Leads of up to 1.6 mm lie in a 5.4 mm wide channel, open to one side, in a camera gimbal's milled arm; this part shuts them in. From the pan axis (y) and the motor's face (z), the arm's beam, which rises to z = 0 inside y = 20.5, runs outward between z = -5.5 and -14.5 mm to a column between y = 62 and 75 that goes down to z = -64.5. Its edges have 0.8 mm chamfers. It has M2 threads at (19.2, -4.4), (64.9, -24) and (64.9, -56). The open face lies 8.5 mm beside the pan axis. The channel's middle runs at z = -10 along the beam and at y = 70.5 down the column. Stay clear of a cup of 18 mm radius round that axis, and of a housing of 18.75 mm radius round a level axis along y at z = -78.5. The gimbal turns quickly, so mass counts; 120 a year.

Nothing presses on the leads, so a thin flat sheet will do. I laser-cut it from 0.8 mm 5052 and anodise it, which adds little to the mass the pan motor must turn.

The outline follows the arm, set in by 0.8 mm. Its edge then lies where the chamfer begins, and no sharp rim stands over the side.

At the pan end it starts at y = 16.4 mm. The cup reaches at most y = 15.9 at this face, so at least 0.5 mm is left. At the lower end it stops at z = -61, about 0.8 mm above the housing.

Three 2.2 mm holes take M2 screws: one at the start of the beam and two down the column, all beside the channel, so that no screw reaches a lead. The bend between them is held by the sheet's own stiffness.

The part in build123d (millimetres):

```python
"""Arm cover, drawn flat: x and y here are the brief's y and z, and the face at z = 0.8 lies on the arm."""

from build123d import *

BALL_BELOW = 78.5
PAN_FLANGE = (-11, 12, 5)
BEAM_Z = (-14.5, -5.5)
BEAM_RAMP = (20.5, 27.5)
COLUMN_Y = (62, 75)
BEAM_CHAMFER = 0.8
ARM_FOOT = 3.5
ARM_FOOT_ZS = (-14.5, 14)
ARM_COVER_T, ARM_COVER_FROM, ARM_COVER_TO, ARM_COVER_SCREWS = 0.8, 16.4, -61, [(19.2, -4.4), (64.9, -24), (64.9, -56)]


def outline(points, radius=0):
    with BuildLine() as line:
        if radius:
            FilletPolyline(*points, radius=radius, close=True)
        else:
            Polyline(*points, close=True)
    face = Face(Wire(line.edges()))
    return face if face.normal_at().Z > 0 else -face


def nearest(sketch, points):
    return [sketch.vertices().sort_by_distance((x, y, 0))[0] for x, y in points]


def pan_arm_side():
    (low, high), (near, far), (front, back, flange) = BEAM_Z, COLUMN_Y, PAN_FLANGE
    toe, heel = (z - BALL_BELOW for z in ARM_FOOT_ZS)
    corners = [(front, 0), (front, -flange), (back, -flange), (back, low), (near, low), (near, toe), (near + ARM_FOOT, toe), (near + ARM_FOOT, heel), (far, heel),
               (far, high), (BEAM_RAMP[1], high), (BEAM_RAMP[0], 0)]
    with BuildSketch() as side:
        add(outline(corners))
        fillet(nearest(side, [corners[9]]), 14)
        fillet(nearest(side, [corners[4], corners[10]]), 6)
        fillet(nearest(side, [corners[2], corners[7]]), 3.1)
    return side.sketch


with BuildPart() as cover:
    with BuildSketch():
        add(Face(pan_arm_side().wire().offset_2d(-BEAM_CHAMFER)))
        with Locations((ARM_COVER_FROM, ARM_COVER_TO)):
            Rectangle(100, 100, align=(Align.MIN, Align.MIN), mode=Mode.INTERSECT)
        with Locations(*ARM_COVER_SCREWS):
            Circle(2.2 / 2, mode=Mode.SUBTRACT)
    extrude(amount=ARM_COVER_T)

result = cover.part
```
